- The upright plate at the front of a slope mower that carries the swinging head. All positions are from the king pin's axis.
- King pin: 50 mm spigot, welded in.
- Two ribs, 20 mm thick, are welded behind, with inner faces at 250 mm left and right. They reach from 149 below to 109 above. A nose on each, from 55 to 105 below, must pass forward and stop the head's swing.
- A mast bolts on in front: two M12 at ±55, 90 above.
- Thrust pads in front: one M10 each at ±225, level with the axis.
- M16 hitch bolts in front of the plate, at ±100 and 113 above, are tightened from behind with a socket.
- Worst load with the head hung centrally: a pad pushes with 29 kN while the pin pulls forward with 18 kN.
- The head can also be hung 200 to either side. The same 11 kN on its corner, then 800 from the pin instead of 600, makes these 39 and 28 kN.
- 200 a year; mud and stones.

With 18 kN on the pin halfway between ribs 500 apart, the plate bends with 18 x 500 / 4 = 2.3 kN m. It is 266 mm high, less 50 for the pin. At 15 mm thick that gives about 280 MPa, which S355 bears.

With the head hung 200 aside, the pin's 28 kN bends the plate with 3.5 kN m. That gives about 430 MPa at 15 mm, and S355 would yield. So the plate is of S690QL, which yields only at 690. At 12 mm it would be about 675, with almost nothing in hand. This steel is quenched and tempered, so the plate is warmed to about 100 °C before the pin and ribs are welded on, with low-hydrogen wire and little heat. Otherwise it could crack or soften beside the welds.

It is one flat laser-cut piece, 560 mm wide, so each rib has 10 mm of plate outside it for a weld. Notches in the two side edges, 51 mm high, let the ribs' noses through with 0.5 of play, so the stop's force goes straight into the ribs. Two notches in the top edge, 48 wide and 25 deep, make room for the socket.

The mast's and pads' holes are tapped in the plate, so no nuts are needed behind. Its edges are chamfered, and it is powder-coated with threads masked.

The model, in CadQuery:

```python
"""Tool plate. The king pin's axis is at x = 0, z = 245; the front face lies at y = 0 and looks toward -y."""

import cadquery as cq

RIB_X = 250
RIB_T = 20
TOOL_T = 15  # of S690QL: with the head hung aside it bears 430 MPa
TOOL_BOTTOM = 92
TOOL_TOP = 358
KING_Z = 245
KING_D = 50
THRUST_X = 225
SWING_STOP_Z, SWING_STOP_H, SWING_STOP_PLAY = 190, 50, 0.5  # the ribs' noses reach through the tool plate and stop the head's swing
MAST_BOLTS = [(-55, 335), (55, 335)]
HITCH_X = 100
HITCH_Z = 358


def windows(wide, high, radius, points):
    """Openings with round corners, as solids to cut from the plate."""
    return cq.Workplane("XZ").pushPoints(points).rect(wide, high).extrude(-TOOL_T).edges("|Y").fillet(radius)


plate = (
    cq.Workplane("XZ")
    .center(0, (TOOL_TOP + TOOL_BOTTOM) / 2)
    .rect(2 * (RIB_X + RIB_T) + 20, TOOL_TOP - TOOL_BOTTOM)
    .extrude(-TOOL_T)
    .edges("|Y")
    .fillet(8)
    .workplane(origin=(0, 0, 0))
    if False
    else cq.Workplane("XZ")
    .pushPoints([(0, (TOOL_TOP + TOOL_BOTTOM) / 2)])
    .rect(2 * (RIB_X + RIB_T) + 20, TOOL_TOP - TOOL_BOTTOM)
    .extrude(-TOOL_T)
    .edges("|Y")
    .fillet(8)
)
plate = (
    plate.pushPoints([(0, KING_Z)])
    .hole(KING_D + 0.3)
    .pushPoints(MAST_BOLTS)
    .hole(12)
    .pushPoints([(side * THRUST_X, KING_Z) for side in (1, -1)])
    .hole(10)
    .cut(windows(48, 50, 16, [(side * HITCH_X, HITCH_Z) for side in (1, -1)]))  # for the socket on the hitch bolts
    .cut(windows(4 * RIB_T, SWING_STOP_H + 2 * SWING_STOP_PLAY, 1.5, [(side * (RIB_X - SWING_STOP_PLAY + 2 * RIB_T), SWING_STOP_Z - SWING_STOP_H / 2) for side in (1, -1)]))  # for the ribs' noses
)

result = plate
```
